The rear sight of a compass swings up about 100 degrees on a 1.9 mm pin, holds a reading lens and gives the eye a narrow aim in the mid-plane. From the pin's axis, with x toward the hinge of the lid and the sight folded: washers on seats 18 mm apart press on both sides with 55 N each when 0.75 mm high, a ring lies under the sight with its top at 10.8 mm height and its rim at x = 5.8, and two ribs of the lid, 7.4 mm either side of the mid-plane, leave room up to 12.1 mm; the lens, with a 9.9 mm plug and a 12 mm flange, is centred at x = 27. Folded, the sight must also press down a lever's heel in the mid-plane at x = 2.2 to 4.1, 2.5 mm below the axis, and raised it takes 10 N at its tip; 120,000 a year, non-magnetic.

All the features can be cut flat and folded, so the arm is one stamping of 1.2 mm brass, painted black against glare.

A channel 16.5 mm wide forms two ears, which leaves 0.75 mm for each washer. The web between them reaches 2.5 mm below the pin's axis, so its lower edge presses the lever's heel when the arm is folded and leaves it when the arm rises. Both ears are drilled in line after folding.

An upright 12.1 mm wide climbs past the ring's rim and bends into a plate that lies at 10.8 to 12 mm. The plate widens to 25 mm and holds the lens in a 10 mm hole. A slit 1 mm wide and 5 mm long opens at its tip, 42 mm from the pin.

At 10 N on the tip the upright sees 10 x 38.4 / 2.9 = 132 MPa, within the yield of half-hard brass.

CAD program (CadQuery, mm):

```python
"""Lens arm, folded. The origin is on the pin's axis in the mid-plane; x points away from the lid's hinge, against the brief's x."""

import cadquery as cq

PIN_X, PIN_Z, PIN_HOLE = 31, 10.5, 2  # the pin's axis, as placed in the whole compass, and its hole in the ears
BEZEL_Z = 13.2
BEZEL_H = 8.1
ARM_T = 1.2
ARM_BEND = 1
ARM_SETBACK = 4.2
ARM_EAR_R = 2.5
ARM_SPAN = 16.5
LENS_X = 4
LENS_HOLE = 10
SHIELD_W, SHIELD_X, SHIELD_R, SLIT_W, SLIT_L = 25, (-42, -18, -10), 7, 1, 5  # tip, shoulder and neck from the pin
ARM_H, ARM_W = BEZEL_Z + BEZEL_H - PIN_Z, ARM_SPAN - 2 * (ARM_T + ARM_BEND)
SHIELD = list(zip(SHIELD_X, (SHIELD_W / 2, SHIELD_W / 2, ARM_W / 2)))
FROM_LEFT = (False, True, True)

front, back = -ARM_SETBACK, ARM_T - ARM_SETBACK

# Channel with two ears on the pin; its lower edge works the lever
inside = (
    cq.Workplane("XY", origin=(back, 0, 0))
    .box(ARM_SPAN, ARM_SPAN - 2 * ARM_T, 2 * ARM_EAR_R, centered=FROM_LEFT)
    .edges("|Z")
    .fillet(ARM_BEND)
)
ears = (
    cq.Workplane("XZ")
    .moveTo(-ARM_SPAN, 0)
    .slot2D(2 * ARM_SPAN + 2 * ARM_EAR_R, 2 * ARM_EAR_R)
    .moveTo(0, 0)
    .circle(PIN_HOLE / 2)
    .extrude(ARM_SPAN, both=True)
)
channel = (
    cq.Workplane("XY", origin=(front, 0, 0))
    .box(ARM_SPAN, ARM_SPAN, 2 * ARM_EAR_R, centered=FROM_LEFT)
    .edges("|Z")
    .fillet(ARM_BEND + ARM_T)
    .cut(inside)
    .intersect(ears)
)

# Upright, bend and plate with lens hole and sighting slit
upright = (
    cq.Workplane("XZ")
    .moveTo(front, 0)
    .lineTo(back, 0)
    .lineTo(back, ARM_H - ARM_BEND)
    .radiusArc((front - ARM_BEND, ARM_H + ARM_T), -(ARM_BEND + ARM_T))
    .lineTo(front - ARM_BEND, ARM_H)
    .radiusArc((front, ARM_H - ARM_BEND), ARM_BEND)
    .close()
    .extrude(ARM_W / 2, both=True)
)
half = [*SHIELD, (front - ARM_BEND, ARM_W / 2)]
shield = (
    cq.Workplane("XY", origin=(0, 0, ARM_H))
    .polyline([(x, -y) for x, y in half] + half[::-1])
    .close()
    .extrude(ARM_T)
    .edges("(not >X) and |Z")
    .fillet(SHIELD_R)
    .moveTo(SHIELD[0][0], 0)
    .rect(2 * SLIT_L, SLIT_W)
    .moveTo(LENS_X - PIN_X, 0)
    .circle(LENS_HOLE / 2)
    .cutThruAll()
)

result = channel.union(upright).union(shield)
```
